A control cabinet of 1.5 mm steel sheet stands on a 10 mm steel deck, and this part holds one long side of it down; the other side, 377 mm away between inner faces, uses the same part. Measured from the cabinet's rear face and the deck's top, the side has four 5.5 mm holes at 70, 490, 850 and 1,170 mm, all 16 mm up, and it is flat as far as 1,204 mm. Cables run along the side from 46 mm above the deck. Someone may lean on the roof edge, 950 mm up, with 300 N. The cabinet must come off from outside, indoors, with 600 parts needed a year.

The lean lifts one side with 300 × 950 / 377 = 756 N, or 190 N at each of four screws. That is little, so the part can be plain flat bar: 25 × 10 mm mild steel, sawn to 1,160 mm and welded to the deck along its inner edge only, as a bead outside would hold the cabinet's sheet off the bar. It starts 40 mm from the cabinet's rear and ends 4 mm before the side bends away. At 25 mm high it stays well under the cables.

The four holes are tapped M5 in the bar itself, so nobody has to hold a nut inside the cabinet. Ten millimetres gives twelve turns of thread. The two middle holes are not symmetrical, so the bar cannot be turned end for end on the other side. The threads go right through instead, and the same bar takes its screws from either face.

CAD program (build123d, mm):

```python
"""Cleat. x = 0 is the bar's middle, 620 mm from the cabinet's rear face; z = 0 is the deck's top.

CLEAT_SCREWS, CABINET_REAR and CABINET_FRONT count from a point 290 mm ahead of that rear face.
"""

from dataclasses import dataclass
from math import radians, tan
from build123d import *

PITCH = {3: 0.5, 4: 0.7, 5: 0.8, 6: 1, 8: 1.25, 10: 1.5, 12: 1.75, 16: 2, 9.728: 0.907, 18: 1, 20: 1.5, 22: 1, 25: 1.5, 75: 1.5}
SUNK = 0.3  # countersunk heads lie this far under a round face
DRILL_POINT = 118
CLEAT_H, CLEAT_T, CLEAT_SCREWS = 25, 10, (-220, 200, 560, 880)
CABINET_REAR = -290
CABINET_FRONT = 950


class R(float):
    """Marks a corner's size as a radius; a plain number is a chamfer."""


def section(outline, plane=Plane.XZ):
    """A sketch from corners (u, v) or (u, v, chamfer or R)."""
    with BuildSketch(plane) as sketch:
        Polygon(*[corner[:2] for corner in outline], align=None)
        for u, v, *size in outline:
            if size:
                corner = sketch.vertices().sort_by_distance((u, v, 0))[0]
                (fillet if isinstance(size[0], R) else chamfer)(corner, float(size[0]))
    return sketch.sketch


def block(x, y, z, mode=Mode.ADD):
    """A box between three pairs of limits."""
    with Locations((sum(x) / 2, sum(y) / 2, sum(z) / 2)):
        Box(x[1] - x[0], y[1] - y[0], z[1] - z[0], mode=mode)


def both(size):
    return -size / 2, size / 2


def facing(point, normal):
    """The mouth of a hole, or a screw's seat: z points out of the material."""
    return Plane(tuple(point), z_dir=tuple(normal)).location


@dataclass
class Holes:
    """Like holes. depth: of the full diameter; thread and seat: depths of the thread and of the counterbore."""

    places: list
    d: float
    depth: float
    m: float = 0
    thread: float = 0
    seat_d: float = 0
    seat: float = 0
    cone: float = 0  # 90 degree countersink, across
    reamed: bool = False

    point = property(lambda h: h.d / 2 / tan(radians(DRILL_POINT / 2)))
    seats = property(lambda h: [at * Pos(0, 0, -(SUNK if h.cone else h.seat)) for at in h.places])


def tapped(places, m, thread):
    return Holes(places, round(20 * (m - PITCH[m])) / 20, thread + 2.5 * PITCH[m], m, thread)


def drill(*patterns):
    """Cuts holes into the part that is being built."""
    for h in patterns:
        r = h.d / 2
        if h.thread:
            mouth = [(h.m / 2, 0), (h.m / 2, -h.thread), (r, -h.thread)]
        elif h.seat:
            mouth = [(h.seat_d / 2, 0), (h.seat_d / 2, -h.seat), (r, -h.seat)]
        else:
            mouth = [(h.cone / 2, 0), (r, r - h.cone / 2)] if h.cone else [(r, 0)]
        tool = Solid.revolve(section([(0, 0), *mouth, (r, -h.depth), (0, -h.depth - h.point)]).face(), 360, Axis.Z)
        with Locations(*h.places):
            add(tool, mode=Mode.SUBTRACT)


CLEAT_L = CABINET_FRONT - CABINET_REAR - 80
CABINET_X = (CABINET_FRONT + CABINET_REAR) / 2


def cleat_holes():
    return [tapped([facing((x - CABINET_X, CLEAT_T / 2, 16), (0, 1, 0)) for x in CLEAT_SCREWS], 5, CLEAT_T + 0.5)]


with BuildPart() as piece:
    block(both(CLEAT_L), both(CLEAT_T), (0, CLEAT_H))
    drill(*cleat_holes())

result = piece.part
```
